- One of a pair of handles by which a person pulls or steers a delivery robot. The same part serves left and right.
- Datum: the centre of the robot's upright column, at handle height; x runs sideways.
- Socket: a round bore of 23.5 mm along x. It is open at the column's side, 84 mm out, and held in a solid block from x 58 to its floor at x 28.
- An M6 screw crosses the socket from behind at x 40 and needs a way through to a threaded core, 18 mm across and 32 mm long, inside this part's end.
- A ribbed plastic plug for 23 x 2 mm tube closes the free end, so that no cut edge meets the hand. Its head stands out 2 mm.
- In front, the column's face is 25 mm ahead of the datum, a lamp panel 35 mm, and a stop button above reaches 54 mm. Hands need 40 mm clear.
- The robot turns about a point 230 mm behind the datum, within a radius of 400 mm.
- Load: 200 N, level, anywhere on the grip.
- Gloved hands, daily use. 3,000 a year.

The handle must be gripped from the side and from the front, so it is a hook: out of the column, forward through a half turn, and back toward the middle.

It is 23 mm tube with a 2 mm wall in 6063, bent while soft and then aged to T6. The bend's radius is 46 mm, two diameters, which the tube takes without folding. That puts the front leg 92 mm ahead, with 45 mm clear to the lamp panel. It stops at x 60, so the middle stays open.

The bend reaches x 188. Its farthest point from the turning centre is 363 mm, inside the 400 mm.

The worst pull is at the bend, up to 132 mm from the block's mouth: 200 x 132 = 26.4 N m over 638 mm³, or 41 MPa. That is far below yield, and leaves room for rougher use.

The inner end goes to the socket's floor, and a 6.6 mm hole crosses it at x 40 for the screw. The tube is powder-coated after drilling.

The model, in CadQuery:

```python
"""Handle."""

import cadquery as cq

HOLE_X = 40
HANDLE_D = 23
HANDLE_WALL = 2
HANDLE_R = 46
HANDLE_SPAN = 376
HANDLE_ENDS = (28, 60)
CLEAR = {3: 3.4, 4: 4.5, 5: 5.5, 6: 6.6, 8: 9}  # ISO 273 clearance holes

HANDLE_BEND_X = (HANDLE_SPAN - HANDLE_D) / 2 - HANDLE_R


def make_handle():
    """A hook on +x: out of the column, forward through a half turn, and back toward the middle."""
    way = (
        cq.Workplane("XY")
        .moveTo(HANDLE_ENDS[0], 0)
        .lineTo(HANDLE_BEND_X, 0)
        .threePointArc((HANDLE_BEND_X + HANDLE_R, -HANDLE_R), (HANDLE_BEND_X, -2 * HANDLE_R))
        .lineTo(HANDLE_ENDS[1], -2 * HANDLE_R)
    )
    handle = (
        cq.Workplane("YZ", origin=(HANDLE_ENDS[0], 0, 0))
        .circle(HANDLE_D / 2)
        .circle(HANDLE_D / 2 - HANDLE_WALL)
        .sweep(way)
    )
    hole = (
        cq.Workplane("XZ", origin=(HOLE_X, 0, 0))
        .circle(CLEAR[6] / 2)
        .extrude(HANDLE_D / 2 + 1, both=True)
    )
    return handle.cut(hole)


result = make_handle()
```
